A ribbed conduit brings a power cable and two water hoses to each side of a twin torch. We need the piece that joins conduit and torch body and covers the live couplings: 600 a year.

Heights count from the body's top face, which has an M36 × 1.5 thread, 17.5 mm deep. A live coupling, 28 mm thick, ends 5 mm below that face. Hose clamps reach 14 mm from the axis, 6 to 11 mm up; above them the hoses bow out to 14.5 mm. The cable's ferrule ends at 67 mm. Your piece must slide down over all this after it has been connected.

The conduit's end has a 43.6 mm bore and is held by a 7 mm band, 4 mm from its edge. The neighbouring conduit's axis is 54 mm away. Allow for a 100 N side pull at the top.

It must insulate, take a thread and give a little when knocked, so I choose acetal. At 600 a year it is turned from rod, which needs no mould.

The bore starts at 30 mm, clear of coupling and clamps, and opens to 34 mm from 14 mm up, where the hoses bow out. Below the face an M36 thread enters by 15 mm; a 44 mm shoulder seats on the body and takes the side pull.

The body widens to 53 mm, which leaves 1 mm to its neighbour. At 40 mm begins a 44 mm spigot, 30 mm long, so the conduit starts tight and the ferrule is covered. A shallow groove under the band keeps the conduit from pulling off.

The weakest place is the thread's run-out, with 2 mm of wall: 100 × 72 / 1,520 = 5 MPa, little for acetal.

CAD program (build123d, mm):

```python
"""Cuff. The body's top face, from which the brief counts heights, lies at z = 85 (BODY_TO); z points up to the conduit."""

from math import radians, sin, tan
from typing import NamedTuple
from build123d import *

EDGE = 0.5  # lead-in chamfer of seats and spigots


class Band(NamedTuple):
    """A groove on a turned piece or, with a pitch, its outside thread."""
    d: float
    start: float
    end: float
    pitch: float = 0


BODY_TO = 85
CUFF_SEAT = 70
CUFF_SHOULDER = 125
CUFF_TOP = 155


def outline(points, r=0):
    """A face through points; corners are rounded by r, or by a point's third number."""
    ends = []
    for before, here, after in zip(points[-1:] + points[:-1], points, points[1:] + points[:1]):
        p, radius = Vector(*here[:2]), here[2] if len(here) > 2 else r
        a, b = (Vector(*before[:2]) - p).normalized(), (Vector(*after[:2]) - p).normalized()
        half = radians(a.get_angle(b)) / 2
        ends.append((p + a * (radius / tan(half)), p + (a + b).normalized() * (radius / sin(half) - radius), p + b * (radius / tan(half))) if radius else (p,))
    edges = []
    for here, after in zip(ends, ends[1:] + ends[:1]):
        if len(here) > 1:
            edges.append(Edge.make_three_point_arc(*here))
        if (after[0] - here[-1]).length > 1e-6:
            edges.append(Edge.make_line(here[-1], after[0]))
    return Face(Wire(edges))


def broken(profile, size=EDGE):
    """A turned profile (r, z), anticlockwise, with its square outside corners chamfered."""
    out = []
    for before, here, after in zip(profile[-1:] + profile[:-1], profile, profile[1:] + profile[:1]):
        p = Vector(*here)
        a, b = Vector(*before) - p, Vector(*after) - p
        if here[0] and b.cross(a).Z > 0 and abs(a.dot(b)) < 1e-6 and min(a.length, b.length) > 2 * size:
            out += [tuple(p + v.normalized() * size)[:2] for v in (a, b)]
        else:
            out.append(here)
    return out


def spin(profile, plane=Plane.XY, mode=Mode.ADD):
    """Revolves a profile (r, z) about the plane's normal."""
    section = Plane(plane.origin, plane.x_dir, -plane.y_dir) * outline(profile)
    return revolve(section, Axis(plane.origin, plane.z_dir), mode=mode)


def tube(bore, d, z0, z1, plane=Plane.XY, mode=Mode.ADD):
    return spin([(bore / 2, z0), (d / 2, z0), (d / 2, z1), (bore / 2, z1)], plane, mode)


def groove(band):
    tube(band.d, band.d + 10, band.start, band.end, mode=Mode.SUBTRACT)


CUFF_THREAD, CUFF_SPIGOT, CUFF_BORE = Band(36, CUFF_SEAT, BODY_TO - 3, 1.5), 44, 30  # the cuff slides down over nut, hoses and clamps
CUFF_GROOVES = [Band(CUFF_THREAD.d - 2, CUFF_THREAD.end, BODY_TO), Band(CUFF_SPIGOT - 1.6, CUFF_SHOULDER + 5, CUFF_SHOULDER + 10)]  # the clamp draws the conduit into the second
CUFF = broken([(CUFF_BORE / 2, CUFF_SEAT), (CUFF_THREAD.d / 2, CUFF_SEAT), (CUFF_THREAD.d / 2, BODY_TO), (22, BODY_TO), (26.5, BODY_TO + 25), (26.5, CUFF_SHOULDER), (CUFF_SPIGOT / 2, CUFF_SHOULDER),
               (CUFF_SPIGOT / 2, CUFF_TOP), (17, CUFF_TOP), (17, BODY_TO + 14), (CUFF_BORE / 2, BODY_TO + 5)])

with BuildPart() as cuff:
    spin(CUFF)
    for band in CUFF_GROOVES:
        groove(band)

result = cuff.part
```
